- A finger rest on the inner side of a toy controller's right grip, where the fingertips curl round.
- The grip is an open shell. Two hexagonal sockets face the strip, 2.4 mm across the flats, 7 mm deep and 39.2 mm apart.
- Datum: the lower socket. The grip ends 6.6 mm below it, and the strip must not hang past that end, because the grip tilts over a base. Above the upper socket the handle runs on for about 9 mm.
- Load: a hard sideways push of 16 N, through one fingertip.
- Held in a child's hand for long spells, sometimes wet; no sharp edges under EN 71-1.
- 60,000 a year.

Fingertips decide this shape: a bar 9.2 mm wide and 3.6 mm thick, with 2.6 mm corners and a 2.2 mm radius all round its outer rim.

It runs 6 mm below the lower peg, just short of the grip's end, and 7.5 mm above the upper one, 52.7 mm in all. Two moulded pegs of 2.47 mm press into the hexagons. A sideways push presses the strip on to the grip, so the pegs only keep it from falling off.

A solid bar 3.6 mm thick would sink as it cools, so the back is hollowed 2 mm deep between the pegs. That leaves a 1.6 mm face over a hollow 5.6 mm wide. Under 16 N spread over 10 mm of length it bends to about 3 MPa, little for ABS. The bar as a whole can work harder, for only its front edge lies on the shell's rim, and behind the rest the grip is open. Without that rim's help it would bridge the 39.2 mm between the sockets. With 16 N in the middle that is 157 N·mm on a section modulus of about 9 mm³, or some 17 MPa, still under half of the 40 MPa or so at which ABS yields. Both ends stay solid, 9 mm long below and 10.5 mm above, and can still sink a little. Hollow and pegs face the same way, and a straight-pull mould is enough.

CAD program (OpenSCAD, mm):

```openscad
// Right grip strip.

$fn = 96;

DRAFT = 1;
LAND = 2.9;  // longest straight wall without draft
TIGHT = 0.07;  // on the diameter of a pressed peg
LEAD = 0.3;  // lead-in chamfer
PEG = 2.4;

STRIP_PEGS = [[-17, 66], [-13.4, 27]];
half = norm(STRIP_PEGS[0] - STRIP_PEGS[1]) / 2;
foot = 6;  // the strip runs on by this much below the lower peg

// Sketches lie in the YZ plane, extruded along x.
module side() {
    rotate([90, 0, 90]) children();
}

// Copies of a corner, at the centres of the rounded corners of an oblong.
module corners(u0, u1, v0, v1, radius) {
    for (u = [u0 + radius, u1 - radius], v = [v0 + radius, v1 - radius])
        translate([u, v, 0]) children();
}

// A drafted oblong from 0 down to low, where its rim is rounded by blend.
module pad(u0, u1, v0, v1, radius, low, blend) {
    z = low + blend;
    r = radius + z * tan(DRAFT) - blend / cos(DRAFT);
    steps = 24;
    arc = [for (i = [0:steps])
        let (a = DRAFT + (90 - DRAFT) * i / steps)
        [r + blend * cos(a), z - blend * sin(a)]];
    hull()
        corners(u0, u1, v0, v1, radius)
            rotate_extrude()
                polygon(concat([[0, 0], [radius, 0]], arc, [[0, low]]));
}

// A drafted oblong that narrows from mouth down to floor.
module pocket(u0, u1, v0, v1, radius, mouth, floor) {
    depth = mouth - floor;
    hull()
        corners(u0, u1, v0, v1, radius)
            translate([0, 0, floor])
                cylinder(h = depth, r1 = radius - depth * tan(DRAFT), r2 = radius);
}

module peg(d = PEG, length = LAND - 0.1) {
    rotate_extrude()
        polygon([
            [0, -0.6],
            [(d + TIGHT) / 2, -0.6],
            [(d + TIGHT) / 2, length - LEAD],
            [(d + TIGHT) / 2 - LEAD, length],
            [0, length]
        ]);
}

// Stands along z between its pegs, which point toward +x; it runs on by foot below the lower one.
// Its origin is midway between the pegs, 19.6 mm above the lower one, which is the brief's datum.
module grip_strip() {
    side() {
        difference() {
            pad(-4.6, 4.6, -half - foot, half + 7.5, 2.6, -3.6, blend = 2.2);
            pocket(-2.8, 2.8, -half + 3, half - 3, 1, 0.1, -2);
        }
        for (s = [1, -1])
            translate([0, s * half, 0]) peg();
    }
}

grip_strip();
```
